- One sheet of a servo motor's stator stack, 67.5 mm high in all. The edges of the stack, under a 0.2 mm sealing skin, are the motor's outer wall.
- Inside: an 8-pole rotor, 71 mm across, at 2000 rpm (133 Hz).
- Winding: twelve coils, one every 30 degrees from 0. Each coil side needs 50 mm² for its wire, enamel and gaps included, in insulation 0.5 mm thick. The winding needle works from the bore and needs a 2.6 mm lane between coils.
- Outside: castings 126 mm across, with rounded channels along the corners, their walls 38 mm from the middle planes.
- Four M6 tie screws on a 123 mm circle at 30 degrees and every 90; a 4 mm slotted spring pin, for clocking and earthing, at radius 58, 0 degrees.
- The motor also needs 135 rotor sheets, up to 66 mm across.
- 2.7 million a year.

At 2.7 million sheets a year this is work for a progressive die. I use 0.5 mm M400-50A with bonding varnish, which suits 133 Hz and needs no welds or rivets.

The 72 mm bore leaves 0.5 mm round the rotor, and the disc that falls out of it is large enough for a rotor sheet. Teeth are parallel, 9.6 mm wide, so they carry their flux evenly. Slots run from radius 38.2 to 51.3 mm, with a 3 mm mouth for the needle. Behind them about 8 mm of yoke is left at the corner channels.

The tie holes, 6.6 mm, lie behind teeth, where the yoke is deepest. The pin's hole is a plain 4 mm, so that the pin touches the bare edge. The outline is 0.2 mm inside the castings' all round, which brings the sealing skin flush.

CAD program (CadQuery, mm):

```python
"""Stator lamination."""

from math import cos, hypot, radians, tan
import cadquery as cq

AXIS_HEIGHT = 63
SHEET = 0.5  # with its varnish
STATOR_OUTLINE = (AXIS_HEIGHT, 60.3, 38, 14, 2)
SKIN = 0.2
BOLT_PCD = 123
BOLT_HOLE = 6.6
TIE_ANGLE = 30
DOWEL_D = 4
DOWEL_PCD = 116
SLOTS, BORE_D, TOOTH = 12, 72, 9.6
SLOT_FROM, SLOT_TO, SLOT_MOUTH, SLOT_CORNER = 38.2, 51.3, 3, 0.9


def slope(length, angle):
    return length * tan(radians(angle))


def body(height, half, shoulder, wall, hollow, edge):
    """Four crowned sides with a rounded channel along each corner."""
    points = [(half, 0), (shoulder, wall), (wall + hollow, wall), (wall, wall + hollow), (wall, shoulder)]
    rim = cq.Workplane("XY").moveTo(shoulder, -wall)
    for quarter in range(4):
        b, c, d, e, f = points
        rim = rim.threePointArc(b, c).lineTo(*d).tangentArcPoint(e, relative=False).lineTo(*f)
        points = [(-y, x) for x, y in points]
    corner = hypot(shoulder, wall)
    return (
        rim.close()
        .extrude(height)
        .edges("|Z")
        .filter(lambda e: abs(hypot(e.Center().x, e.Center().y) - corner) < 0.01)
        .fillet(edge)
    )


SLOT_HALF_ANGLE = 180 / SLOTS


def slot_half_width(r):
    return slope(r, SLOT_HALF_ANGLE) - TOOTH / 2 / cos(radians(SLOT_HALF_ANGLE))


def slot():
    """One slot, lying along x, with its mouth toward the bore."""
    near, far = SLOT_FROM, SLOT_TO
    mouth = cq.Workplane("XY").center(BORE_D / 2, 0).rect(8, SLOT_MOUTH).extrude(SHEET)
    return (
        cq.Workplane("XY")
        .polyline([
            (near, -slot_half_width(near)),
            (far, -slot_half_width(far)),
            (far, slot_half_width(far)),
            (near, slot_half_width(near)),
        ])
        .close()
        .extrude(SHEET)
        .edges("|Z")
        .fillet(SLOT_CORNER)
        .union(mouth)
    )


def lamination_body():
    half, shoulder, wall, hollow, edge = STATOR_OUTLINE
    return body(SHEET, half - SKIN, shoulder - SKIN, wall - SKIN, hollow + SKIN, edge - SKIN)


def bore_and_slots():
    openings = cq.Workplane("XY").circle(BORE_D / 2).extrude(SHEET)
    one_slot = slot()
    for i in range(SLOTS):
        angle = SLOT_HALF_ANGLE + i * 360 / SLOTS
        openings = openings.union(one_slot.rotate((0, 0, 0), (0, 0, 1), angle))
    return openings


sheet = (
    lamination_body()
    .cut(bore_and_slots())
    .faces(">Z")
    .workplane(origin=(0, 0, 0))
    .polarArray(BOLT_PCD / 2, TIE_ANGLE, 360, 4)
    .hole(BOLT_HOLE)
    .faces(">Z")
    .workplane(origin=(0, 0, 0))
    .pushPoints([(DOWEL_PCD / 2, 0)])
    .hole(DOWEL_D)
)

result = sheet
```
